A spring balancer on a robot's shoulder needs a housing that rocks between two brackets, from 18° below level to 22° above. Distances run from the rocking axis. The brackets' inner faces lie 98 mm to either side and end 42 mm behind the axis, and their Ø25 pins enter needle bearings of 25 × 32 × 20 mm. At the front, 165 mm ahead, a cover with a Ø136 spigot closes the housing by eight M6 screws on Ø148, and the springs push it outward with up to 9.2 kN. The outer spring and its plate are Ø130, and the plate's back travels to 395 mm behind the axis. The rear needs an opening of Ø68 for a hexagon key, closed by a cap with six M6 screws on Ø90. Yearly need: 300, for dusty and wet halls.

The housing holds loaded springs, so it must not break suddenly. Ductile iron yields first, and a sand casting joins bosses, neck and back wall in one piece without welds near the bearing seats. At 300 a year a wooden pattern is enough.

One core forms the whole inside. It has a print at each end, in the neck and in the rear opening, so it cannot shift. Behind the neck the cast bore opens to Ø140 and more, which leaves at least 5 mm round the spring and needs no machining. Round the springs the walls are 6.5 to 11 mm, and 4 mm at the floors of the two bearing seats; 9.2 kN over the thinnest ring is only about 3 MPa.

The neck is Ø160 outside and Ø136 inside, so each M6 thread has 3 mm of iron on either side. The back wall's inner face lies at 400 mm, 5 mm behind the plate's travel.

The trunnion bosses end at 95 mm, 3 mm short of the brackets. Their bearing seats are bored 0.04 mm under size for a press fit.

The part in build123d (millimetres):

```python
"""Balancer barrel. The rocking axis is Z, through the origin; X points to the front and Y up."""

import math
from collections import namedtuple
from functools import cache
from build123d import *

DRAFT = 1.5  # degrees
LEAN = math.tan(math.radians(DRAFT))
STOCK = 3  # on cast faces that are machined
PRESS = 0.02  # interference of the needle bearings in their seats, a side
PITCH = {3: 0.5, 4: 0.7, 5: 0.8, 6: 1, 8: 1.25, 10: 1.5, 12: 1.75, 16: 2, 20: 2.5, 24: 3}
TAP_DRILL = {3: 2.5, 4: 3.3, 5: 4.2, 6: 5, 8: 6.8, 10: 8.5, 12: 10.2, 16: 14, 20: 17.5, 24: 21}
Taper = namedtuple("Taper", "code bore od width cup grams corner", defaults=(0.8,))
BEARING_40 = Taper(32008, 40, 68, 19, 14.5, 270)
Cap = namedtuple("Cap", "d thick circle screws screw spigot")
PIVOT_CAP = Cap(104, 10, 90, 6, 6, 11)
CENTRE = ((0, 0),)


def polar(radius, angle, about=(0, 0)):
    return (about[0] + radius * math.cos(math.radians(angle)), about[1] + radius * math.sin(math.radians(angle)))


def circle(d, count, start=0):
    return tuple(polar(d / 2, start + 360 * k / count) for k in range(count))


def corners(x, y):
    return ((x, y), (-x, y), (-x, -y), (x, -y))


def cap_screws(cap):
    return circle(cap.circle, cap.screws, 45 if cap.screws == 4 else 0)


def up(z, x=0, y=0):
    return Plane((x, y, z), (1, 0, 0), (0, 0, 1))


def down(z, x=0, y=0):
    return Plane((x, y, z), (1, 0, 0), (0, 0, -1))


def ahead(x, y=0, z=0):
    return Plane((x, y, z), (0, 1, 0), (1, 0, 0))


def behind(x, y=0, z=0):
    return Plane((x, y, z), (0, -1, 0), (-1, 0, 0))


def contour(points):
    """A closed wire through corners (x, y), or (x, y, radius) where they are rounded."""
    ends = []
    for before, here, after in zip([points[-1], *points], points, [*points[1:], points[0]]):
        corner, radius = Vector(here[:2]), here[2] if len(here) > 2 else 0
        back, on = (Vector(before[:2]) - corner).normalized(), (Vector(after[:2]) - corner).normalized()
        if radius:
            half = math.radians(back.get_angle(on)) / 2
            ends.append((corner + back * (radius / math.tan(half)), corner + (back + on).normalized() * (radius / math.sin(half) - radius), corner + on * (radius / math.tan(half))))
        else:
            ends.append((corner,))
    edges = []
    for here, after in zip(ends, [*ends[1:], ends[0]]):
        if len(here) > 1:
            edges.append(Edge.make_three_point_arc(*here))
        edges.append(Edge.make_line(here[-1], after[0]))
    return Wire(edges)


def outline(points, plane=Plane.XY):
    face = Face(contour(points))
    return plane * (face if face.normal_at().Z > 0 else Face(contour(points[::-1])))


def prism(points, low, high, plane=Plane.XY):
    return Solid.extrude(outline(points, plane.offset(low)), plane.z_dir * (high - low))


def slab(points, low, high, parting=None, edge=0, plane=Plane.XY):
    """An outline from low to high along the plane's normal, drafted both ways from the parting, its rims rounded."""
    with BuildPart() as body:
        if parting is None:
            extrude(outline(points, up(low)), high - low)
        else:
            for end in {low, high} - {parting}:
                face = outline(points, up(parting)) if end > parting else outline([(x, -y, *r) for x, y, *r in points], down(parting))
                extrude(face, abs(end - parting), taper=DRAFT)
        if edge:
            rims = body.edges().group_by(Axis.Z)
            fillet([e for end, rim in ((low, rims[0]), (high, rims[-1])) if end != parting for e in rim], edge)
    return plane * body.part.solid()


def spun(points, plane=Plane.XY, angle=360):
    """A half section (radius, height), revolved about the plane's normal."""
    return plane * Solid.revolve(outline(points, Plane.XZ), angle, Axis.Z)


def rod(d, low, high, plane=Plane.XY):
    return Solid.make_cylinder(d / 2, high - low, plane.offset(low))


def boss(r, low, high, parting=None, edge=2, plane=Plane.XY):
    """A cast round that has the radius r at its narrow end and is widest at the parting."""
    if parting is None:
        return spun([(0, low), (r, low, edge), (r, high, edge), (0, high)], plane)
    wide = r + LEAN * max(high - parting, parting - low)
    side = [(wide - LEAN * abs(z - parting), z, edge * (z != parting)) for z in sorted({low, parting, high})]
    return spun([(0, low), *side, (0, high)], plane)


Cut = namedtuple("Cut", "kind name plane spots d depth free lead arc", defaults=(0, 0, None))
DRILL_POINT, JIG_POINT = math.tan(math.radians(20)), math.tan(math.radians(31))  # points of 140 and 118 degrees
PAD_CORNER = 8


def milled(name, plane, d, depth, free=0, lead=0, spots=CENTRE):
    return Cut("mill", name, plane, spots, d, depth, free, lead)


def faced(name, plane, d, free=0, stock=STOCK, spots=CENTRE):
    return Cut("face", name, plane.offset(stock + 0.5), spots, d, stock + 0.5, free)


def bored(name, plane, d, depth, free, lead=0):
    return Cut("bore", name, plane, CENTRE, d, depth, free, lead)


def tapped(name, plane, spots, d, depth):
    return Cut("tap", name, plane, spots, d, depth)


def pilot(cut):
    """Diameter and full depth of what is drilled for a hole."""
    if cut.kind == "tap":
        return TAP_DRILL[cut.d], cut.depth + 2 * PITCH[cut.d]
    return (cut.d - 0.3, cut.depth + 1.5) if cut.kind == "ream" else (cut.d, cut.depth)


def point_circle(cut):
    """The radius on which the chamfer mill's point runs."""
    return cut.d / 2 + (cut.depth - cut.lead) * (1 if cut.kind == "edge" else -1)


def swarf(cut):
    """What a feature takes away, at each of its spots."""
    if cut.kind == "pad":
        tool = prism([(*p, PAD_CORNER) for p in corners(cut.d[0] / 2, cut.d[1] / 2)], -cut.depth, 0)
    elif cut.kind == "rim":
        tool = spun([(cut.d / 2, 0), (cut.free / 2, 0), (cut.free / 2, -cut.depth), (cut.d / 2, -cut.depth)])
    elif cut.kind in ("edge", "mouth"):
        r, (start, end) = point_circle(cut), cut.arc or (0, 360)
        inner = [(r - cut.depth, 0)] if cut.kind == "edge" or cut.arc else [(0, -cut.depth), (0, 0)]
        tool = spun([*inner, (r + cut.depth, 0), (r, -cut.depth)], Plane.XY.rotated((0, 0, start)), end - start)
    elif cut.kind in ("drill", "jig", "ream", "tap"):
        d, depth = pilot(cut)
        mouth = [(cut.d / 2, 0), (cut.d / 2, -cut.depth), (d / 2, -cut.depth)] if d < cut.d else [(d / 2, 0)]
        tool = spun([(0, 0), *mouth, (d / 2, -depth), (0, -depth - (JIG_POINT if cut.kind == "jig" else DRILL_POINT) * d / 2)])
    else:
        mouth = [(cut.d / 2 + cut.lead, 0), (cut.d / 2, -cut.lead)] if cut.lead else [(cut.d / 2, 0)]
        tool = spun([(0, 0), *mouth, (cut.d / 2, -cut.depth), (0, -cut.depth)])
    return [Location(cut.plane) * Pos(*spot) * tool for spot in cut.spots]


def machine(cuts):
    """Cuts the features from the part that is being built."""
    add([shape for cut in cuts if cut.kind != "core" for shape in swarf(cut)], mode=Mode.SUBTRACT)


BARREL = [(98, -418), (99, -235), (80, -120), (77, 110), (80, 125), (80, 165)]  # radius, along the axis
BARREL_BORE, BARREL_WALL, BARREL_BOSS = 136, 10, 95
BARREL_FRONT, BARREL_BACK = ahead(BARREL[-1][1]), behind(BARREL[0][1] - 2)
BARREL_SCREWS = circle(148, 8, 22.5)
NEEDLE = (25, 32, 20)  # HK2520
BARREL_LUG, BARREL_PAD = ahead(160, 89), up(0, 141).rotated((-50, 0, 0))
BARREL_FLUTES, FLUTE_ANGLE, FLUTE = (-440, -226), -37, (20, 3.5)  # where each crosses the axis; width and depth


@cache
def balancer_barrel_skin():
    with BuildPart() as skin:
        back, front = BARREL[0][1], BARREL[-1][1] + STOCK
        add(spun([(0, back - 5), (56, back - 5), (60, back), (*BARREL[0], 22), (*BARREL[1], 150), (*BARREL[2], 150), (*BARREL[3], 10), (*BARREL[4], 10), (BARREL[5][0], front), (0, front)], ahead(0)))
        add(boss(28, -BARREL_BOSS - STOCK, BARREL_BOSS + STOCK, 0))
        add(slab([(85, 70), (128, 98, 8), (BARREL_LUG.origin.X, 98, 4), (BARREL_LUG.origin.X, 70)], -22, 22, 0, 3))
        add(slab([(-385, -90), (-375, -105, 5), (-345, -105, 5), (-330, -90)], -18, 18, 0, 3))
        loft([outline([(*p, 4) for p in corners(half + 3, half)], BARREL_PAD.offset(r)) for r, half in ((76, 18), (83, 8))])
        core = rod(2 * (BARREL[0][0] - FLUTE[1]), back - 200, 0, ahead(0))
        for x in BARREL_FLUTES:
            halves = [slab(corners(200, FLUTE[0] / 2), *sorted((0, z)), z, plane=up(0, x).rotated((0, 0, FLUTE_ANGLE))) for z in (-105, 105)]
            add(halves[0] + halves[1] - core, mode=Mode.SUBTRACT)
    return skin.part


def balancer_barrel_rooms():
    back, front, wide, hole = BARREL[0][1], BARREL[-1][1] + STOCK + 1, BARREL[0][0] - BARREL_WALL, BEARING_40.od / 2 - STOCK
    return [spun([(0, back - 6), (hole, back - 6), (hole, back + 18), (wide, back + 18, 12), (wide, -237), (BARREL_BORE / 2 + 3, -122), (BARREL_BORE / 2 + 2, 118), (BARREL_BORE / 2 - 2, 128),
                  (BARREL_BORE / 2 - 2, front), (0, front)], ahead(0))]


BALANCER_BARREL_CUTS = [
    faced("cover face", BARREL_FRONT, 166, BARREL_BORE - 4), milled("neck", BARREL_FRONT, BARREL_BORE, 44, BARREL_BORE - 4, 0.8),
    tapped("cover screws", BARREL_FRONT, BARREL_SCREWS, 6, 20), tapped("lug holes", BARREL_LUG, circle(24, 2, 90), 6, 12),
    faced("cap face", BARREL_BACK, 122, BEARING_40.od - 2 * STOCK), milled("cap pilot", BARREL_BACK, BEARING_40.od, 21, BEARING_40.od - 2 * STOCK, 0.8),
    tapped("cap screws", BARREL_BACK, cap_screws(PIVOT_CAP), PIVOT_CAP.screw, 15),
    *[cut for plane in (up(BARREL_BOSS), down(-BARREL_BOSS)) for cut in (
        faced("trunnion face", plane, 64), milled("needle bearing seat", plane, NEEDLE[1] - 0.6, NEEDLE[2] + 0.5),
        bored("needle bearing seat", plane, NEEDLE[1] - 2 * PRESS, NEEDLE[2] + 0.5, NEEDLE[1] - 0.6, 0.5))]]
skin = balancer_barrel_skin()
rooms = balancer_barrel_rooms()
cuts = BALANCER_BARREL_CUTS

with BuildPart() as piece:
    add(skin)
    for room in rooms:
        add(room, mode=Mode.SUBTRACT)
    machine(cuts)

result = piece.part
```
